Two of these anchor the handles of a pressure vessel, so 200,000 are needed a year. Taking the outside of the wall on the stud's axis as datum, the aluminium wall is 4 mm thick, curved to a 305 mm bore, with a 7 mm hole, and outside it the handle has a socket 21 mm deep and at least 10.3 mm across, through whose floor an M5 screw reaches to 10.5 mm from the wall. Each handle brings 180 N of upward load and a 700 N pull along the axis, the joint must hold steam at 107 kPa and 121 °C, and nothing may stand more than 5 mm into the vessel.

A welded boss would heat and mark the finished wall, so this is a rivet with a long threaded end. Aluminium 5052 is strong enough for a thread and soft enough to upset cold.

- **Rivet:** the 7 mm shank passes through the wall and is upset into an 11 mm head, 3 mm high. A 10 mm shoulder backs it outside. The pull alone gives 700 / 38.5 = 18 MPa.
- **Body:** 10 mm across and 20 mm long. It stops 1 mm short of the socket's floor, so the screw clamps the handle to the wall and not to the stud.
- **Thread:** M5, tapped 13 mm deep, with 9.5 mm engaged. The drilling stops 4 mm short of the shoulder, so no steam can leak through the thread.

The blank is cold headed, then drilled and tapped, and a small chamfer leads it into the handle.

The part in OpenSCAD (millimetres):

```openscad
// Handle stud.

$fn = 96;

BORE = 305;
SHEET = 4;
POT_R = BORE / 2 + SHEET;
SOFT_R = 1;
POT_SCREW = 5;
STUD_D = 10;
STUD_L = 20;
STUD_CHAMFER = 0.5;
STUD_TAP_L = 13;
STUD_DRILL_D = 4.2;
STUD_DRILL_L = 16;
RIVET_D = 7;
RIVET_HEAD_D = 11;
RIVET_HEAD_H = 3;

eps = 0.01;

// The stud without its riveted head; the shoulder lies on z = 0.
module stud_blank(tail_d, tail_l) {
    difference() {
        union() {
            cylinder(d = STUD_D, h = STUD_L - STUD_CHAMFER);
            translate([0, 0, STUD_L - STUD_CHAMFER])
                cylinder(r1 = STUD_D / 2, r2 = STUD_D / 2 - STUD_CHAMFER, h = STUD_CHAMFER);
            translate([0, 0, -tail_l])
                cylinder(d = tail_d, h = tail_l + eps);
        }
        translate([0, 0, STUD_L - STUD_DRILL_L])
            cylinder(d = STUD_DRILL_D, h = STUD_DRILL_L + eps);
        translate([0, 0, STUD_L - STUD_TAP_L])
            cylinder(d = POT_SCREW, h = STUD_TAP_L + eps);
    }
}

module bore() {
    translate([0, 0, -POT_R])
        rotate([0, 90, 0])
            cylinder(d = BORE, h = 2 * RIVET_HEAD_D, center = true, $fn = 720);
}

// the head, upset steam-tight against the bore
module head() {
    r = RIVET_HEAD_D / 2;
    fillet_r = 2 * SOFT_R;

    intersection() {
        translate([0, 0, -SHEET - RIVET_HEAD_H])
            rotate_extrude()
                hull() {
                    square([r - fillet_r, 2 * RIVET_HEAD_H]);
                    translate([r - fillet_r, fillet_r])
                        circle(r = fillet_r);
                    translate([0, fillet_r])
                        square([r, 2 * RIVET_HEAD_H - fillet_r]);
                }
        bore();
    }
}

union() {
    head();
    stud_blank(RIVET_D, SHEET + RIVET_HEAD_H / 2);
}
```
